- Closes the front of an overhead spring balancer, holds the spindle's front bush and carries the setting dial and a label.
- Datum: spindle axis and joint plane with the housing; heights run forward.
- Housing: rim 184 mm across, mouth 178; M5 threads on radius 94 at 30°, 150° and 270°.
- Bush: 19 outside, 10 long, from 1.5 to 11.5.
- Dial: 57 across, 6 thick, rear face at 11.7, centred 20 above the axis on a shoulder screw with 7 mm of M5 thread. An 11 mm pinion on the spindle drives it and reaches height 14.
- Label: 128 across, cut out round the dial.
- Behind it turns a spring case of radius 70 with a lobe out to 76, front face at 2.6, with a 31.5 hole in the middle. In the hole turns the spring's arbor, 29.5 across, its front end at 1.2.
- Bush load: 780 N with 1,470 N on the rope; about 4.8 kN (estimate) when a broken spring's fall is caught.
- Indoors, dust and oil mist. 20,000 a year.

The cover has to hold a bearing in line with the housing and give the dial a place to be read. At 20,000 a year I die cast it in A380 and bore the bush's seat afterwards.

- A spigot 177.5 mm across enters the 178 mouth and guides the cover on. It has 0.25 play each way, as the M5 bolts have in their 5.5 mm holes, so it centres the bush no closer than they do. The spindle's bearings lie 143 apart: a shift of 0.25 tilts it by 0.1°, or 0.02 over the bush's length, and its running play of 0.05 takes that up.
- The bush sits in a boss with a 3 mm wall. In a catch it presses with 4,800 / (19 × 10) = 25 MPa, which the alloy bears; the blow on the whole cover is still to be tested.
- The dial's pocket has its floor at 11.5, level with the bush's front. The pinion can so reach through the bush into the dial.
- The ring round the pocket ends at 19, 1.3 above the dial's face, and shields its edge. A groove in it is the index.
- The screw's boss ends at 4.5, so it clears the turning case by 1.9.
- The front wall is 2.5 thick, with four ribs 3.5 high. A bead 1.5 high surrounds the label's edge.

CAD program (CadQuery, mm):

```python
"""Cover."""

from math import cos, radians, sin, tan
import cadquery as cq


def slope(angle):
    return tan(radians(angle))


def polar(r, angle):
    return cq.Vector(r * cos(radians(angle)), r * sin(radians(angle)), 0)


CAST_R = 0.8
LEAD_IN = 0.5
M5 = 5
M5_CLEAR = 5.5
RIM_R, WALL = 92, 3
MOUTH_R = RIM_R - WALL
LUG_ANGLES, BOLT_R = (30, 150, 270), 94
LUG_TIP_R = 102.5
LUG_TIP_W = 17
LUG_FLARE = 16
RIM_T, LUG_T, SLOPE_R, CROWN_R, CROWN_H, COVER_WALL = 6, 7.5, 83, 71, 18, 2.5
SPIGOT_H, SPIGOT_PLAY, RIB_H, RIB_ANGLES = 2.5, 0.25, 3.5, (45, 135, 225, 315)
LABEL_H = 17.5
LABEL_BEAD_R = 66
DIAL_Z, RING_R, RING_H, RECESS_R, RECESS_H = 20, 37, 19, 32, 11.5
TICK_DEPTH = 0.3
DIAL_SCREW_L = 7
BUSH_D = 19
BUSH_L = 10


def rounded(corners):
    """A polygon from (x, y) or (x, y, corner radius)."""
    points = [c[:2] for c in corners]
    outline = cq.Sketch().polygon(points + points[:1])
    for x, y, r in [c for c in corners if len(c) == 3]:
        outline = outline.reset().vertices(cq.selectors.NearestToPointSelector((x, y, 0))).fillet(r)
    return outline.reset()


def revolved(corners):
    """A round body from its section, as (radius, place along the axis)."""
    return cq.Workplane("XZ").placeSketch(rounded(corners)).revolve(360, (0, 0, 0), (0, 1, 0))


def prism(corners, workplane, length, taper=0):
    """A polygon on a plane, drawn out along the plane's normal."""
    return workplane.placeSketch(rounded(corners)).extrude(length, taper=taper)


def lug_outline(root_r):
    root_w = LUG_TIP_W / 2 + (LUG_TIP_R - root_r) * slope(LUG_FLARE)
    return [(root_r, -root_w), (LUG_TIP_R, -LUG_TIP_W / 2, 3), (LUG_TIP_R, LUG_TIP_W / 2, 3), (root_r, root_w)]


def cover_casting():
    """The cover as it leaves the die; z points to the front."""
    under, floor, spigot_r = LABEL_H - COVER_WALL, RECESS_H - COVER_WALL, MOUTH_R - SPIGOT_PLAY
    cover = revolved([(0, under), (CROWN_R - 0.5, under, 2), (spigot_r - 3, 1, 1.5), (spigot_r - 2.8, -SPIGOT_H), (spigot_r - 0.1, -SPIGOT_H),
                      (spigot_r, 0, 0.5), (RIM_R, 0), (RIM_R - 0.3, RIM_T, 1.2), (SLOPE_R, RIM_T, 1), (CROWN_R, CROWN_H, 3),
                      (LABEL_BEAD_R + 1.5, CROWN_H), (LABEL_BEAD_R + 0.8, RING_H, 0.5), (LABEL_BEAD_R - 0.8, RING_H, 0.5),
                      (LABEL_BEAD_R - 1.5, LABEL_H), (0, LABEL_H)])
    lug = prism(lug_outline(SLOPE_R - 4), cq.Workplane("XY"), LUG_T, 1).cut(
        revolved([(0, 0), (spigot_r - 1, 0), (CROWN_R + 1, under), (0, under)]))
    bolt_core = revolved([(0, 0), (M5 / 2 - 0.3, 0), (M5 / 2, LUG_T), (0, LUG_T)])
    for angle in LUG_ANGLES:
        cover = cover.union(lug.rotate((0, 0, 0), (0, 0, 1), angle))
        cover = cover.cut(bolt_core.translate(polar(BOLT_R, angle)))

    # Ribs
    rib = [(3, under + 0.5), (3, under), (1.3, under, CAST_R), (1, under - RIB_H, 0.6)]
    rib_body = prism(rib + [(-x, *rest) for x, *rest in reversed(rib)], cq.Workplane("YZ", origin=(10, 0, 0)), CROWN_R - 9)
    for angle in RIB_ANGLES:
        cover = cover.union(rib_body.rotate((0, 0, 0), (0, 0, 1), angle))

    # Dial recess in its ring, and the bosses behind it
    ring = revolved([(0, floor), (RECESS_R + 2, floor, 2), (RECESS_R + 2.6, under, CAST_R), (RING_R, under), (RING_R - 0.2, RING_H, 1), (0, RING_H)])
    dial_boss = revolved([(0, RECESS_H - DIAL_SCREW_L), (M5, RECESS_H - DIAL_SCREW_L), (M5 + 0.2, floor, CAST_R), (M5 + 1.1, floor), (0, RECESS_H)])
    boss_r = BUSH_D / 2 + 3
    bush_boss = revolved([(0, RECESS_H - BUSH_L), (boss_r, RECESS_H - BUSH_L), (boss_r + 0.2, floor, CAST_R), (boss_r + 1.1, floor),
                          (boss_r + 1.4, under), (0, under)])
    recess = revolved([(0, RECESS_H), (RECESS_R - 0.6, RECESS_H, 0.8), (RECESS_R, RING_H), (0, RING_H)])
    cover = (
        cover.union(ring.translate((0, DIAL_Z, 0)))
        .union(dial_boss.translate((0, DIAL_Z, 0)))
        .union(bush_boss)
        .cut(recess.translate((0, DIAL_Z, 0)))
    )

    # The index that the dial is read against
    tick = cq.Workplane("XY", origin=(0, DIAL_Z - (RING_R + RECESS_R) / 2, RING_H)).box(1, RING_R - RECESS_R + 1, 2 * TICK_DEPTH)
    mouth = RECESS_H - BUSH_L
    bush_core = revolved([(0, mouth), (BUSH_D / 2 + LEAD_IN, mouth), (BUSH_D / 2 - 0.4, mouth + LEAD_IN + 0.4),
                          (BUSH_D / 2 - 0.7, RECESS_H), (0, RECESS_H)])
    return cover.cut(tick).cut(bush_core)


bush_bore = cq.Workplane("XY", origin=(0, 0, RECESS_H)).circle(BUSH_D / 2).extrude(-BUSH_L)

result = (
    cover_casting()
    .cut(bush_bore)
    .copyWorkplane(cq.Workplane("XY", origin=(0, 0, RING_H)))
    .pushPoints([(0, DIAL_Z)])
    .hole(M5)
    .copyWorkplane(cq.Workplane("XY", origin=(0, 0, RING_H)))
    .polarArray(BOLT_R, LUG_ANGLES[0], 360, len(LUG_ANGLES))
    .hole(M5_CLEAR)
)
```
